- Blocks a lock's plug until the right key is in. Two million a year.
- Datum: the plug's axis, with the part below it.
- Plug 12.95 mm across, in a 13 mm bore. Chambers are 3 mm in both plug and housing.
- Key home: its upper end lies at the plug's surface, 6.475 mm below the axis. No key: it rises into the plug by 0.88 to 3.28 mm, depending on the stack, and must still bridge the joint.
- A crowned key pin, 2.9 mm across, bears on top. A spring, 2.8 mm across, pushes from below; its seat is 21.2 mm below the axis, and it needs 9 mm with the key home.
- As the plug turns, a slot 2.5 mm wide runs over the upper end, which mustn't drop in.
- A wrong key at 1.5 N m puts about 245 N across one piece.
- Standard security, with no resistance to drilling asked for.

A plain brass cylinder turned from rod is enough, as no drill resistance is asked for.

The diameter is 2.9 mm. It slides in the 3 mm chambers, and it is wider than the 2.5 mm slot that passes over it, so it can't drop in.

The length is 5.5 mm. At the highest lift, 3.28 mm is in the plug and 2.2 mm still in the housing, so the joint is always bridged by full metal. With the key home, 9.2 mm remains for the spring.

Sheared right across, the 6.6 mm² section sees 245 / 6.6 = 37 MPa. Bearing at a shallow overlap is the harder case, so the edges are broken by only 0.1 mm: enough to enter the chambers, while most of the overlap stays at full diameter.

Both ends are alike, so it can be loaded either way up.

CAD program (CadQuery, mm):

```python
"""Driver, its lower end at z = 0 and its upper end toward +z; with the key home, the plug's axis lies at z = 11.975."""

import cadquery as cq

PIN_D = 2.9
DRIVER_L, PIN_EDGE = 5.5, 0.1

driver = (
    cq.Workplane("XY")
    .circle(PIN_D / 2)
    .extrude(DRIVER_L)
    .edges("%CIRCLE")
    .chamfer(PIN_EDGE)
)

result = driver
```
